Cables pass through the middle of a hollow gear that rolls a robot's forearm. The gear's input shaft spins round them at up to 3,825 rpm, and they must never touch it. Design the guard between the two.

All positions run back from the end face of the gear's output boss. The boss is 44 mm across, turns with the forearm and has three M3 threads on a 34 mm circle, 6.5 mm deep. The spinning shaft has a 19 mm bore and begins 0.5 mm behind the face. Its pulley, bored 19.5 mm, ends 65 mm behind. A rubber grommet in a fixed plate begins at 71.5 mm.

The forearm rolls ±190°, so the cables twist and rub lightly. Their largest plug, 7 × 10 mm in section, has to pass. There may be traces of grease. Quantity: 600 a year.

Only rubbing loads act here, so I choose acetal: it slides well on cable jackets and turns cleanly from rod.

The plug measures √(7² + 10²) = 12.2 mm corner to corner, and the bore is 14.5 mm. Outside, 17.5 mm leaves a 1.5 mm wall and 0.75 mm of air to the spinning 19 mm bore.

The tube reaches 67.5 mm back. That is about 2.4 mm past the end of the pulley, so no cable can touch it, and 4 mm short of the grommet, which stands still while the sleeve rolls.

A flange of 42 mm, 3 mm thick, sits on the output boss with three M3 × 8 screws, which enter the threads by 5 mm. The bore has a 2 mm chamfer at the flange and 0.5 mm at the far end, so plugs and jackets meet no sharp edge.

The model, in FreeCAD:

```python
"""Forearm sleeve. It lies along x: the end face of the gear's output boss is at x = 106.5, and the tube runs back from there to x = 39."""

import math
import FreeCAD as App
import Part
from FreeCAD import Vector


def polar(radius, angle, centre=(0, 0)):
    return centre[0] + radius * math.cos(math.radians(angle)), centre[1] + radius * math.sin(math.radians(angle))


def circle_of(count, diameter, start=0, centre=(0, 0)):
    return [polar(diameter / 2, start + 360 * k / count, centre) for k in range(count)]


LEAD_IN = 0.5  # chamfer on seats and spigots
CLEARANCE = {3: 3.4, 4: 4.5, 5: 5.5, 6: 6.6, 10: 11}
GEAR_4_STACK = 26.5
BOSS_HEIGHT = 11.5
SLEEVE_SCREWS = (3, 34)
GEAR_4_SEAT = 68.5
SLEEVE_4 = (17.5, 14.5, 42, 3, 39)
GEAR_4_FACE = GEAR_4_SEAT + GEAR_4_STACK


def broken(corners):
    """An outline with its corners (a, b, chamfer) cut off."""
    out = []
    for k, c in enumerate(corners):
        point = Vector(c[0], c[1], 0)
        if c[2:]:
            for i in (-1, 1):
                other = corners[(k + i) % len(corners)]
                way = (Vector(other[0], other[1], 0) - point).normalize()
                out.append(point + way * c[2])
        else:
            out.append(point)
    return out


def sleeve_profile(sleeve, seat):
    """Corners (level, radius) or (level, radius, chamfer), to be revolved about x."""
    d, bore, flange, thickness, end = sleeve
    return [
        (end, bore / 2, LEAD_IN),
        (end, d / 2, LEAD_IN),
        (seat, d / 2),
        (seat, flange / 2),
        (seat + thickness, flange / 2, LEAD_IN),
        (seat + thickness, bore / 2, 2),
    ]


SLEEVE_4_SEAT = GEAR_4_FACE + BOSS_HEIGHT


def make_forearm_sleeve():
    points = broken(sleeve_profile(SLEEVE_4, SLEEVE_4_SEAT))
    face = Part.Face(Part.makePolygon(points + points[:1]))
    sleeve = face.revolve(Vector(0, 0, 0), Vector(1, 0, 0), 360)
    thickness = SLEEVE_4[3]
    holes = [
        Part.makeCylinder(CLEARANCE[3] / 2, thickness + 1, Vector(SLEEVE_4_SEAT - 0.5, y, z), Vector(1, 0, 0))
        for y, z in circle_of(*SLEEVE_SCREWS)
    ]
    return sleeve.cut(holes)


result = make_forearm_sleeve()
Part.show(result)
```
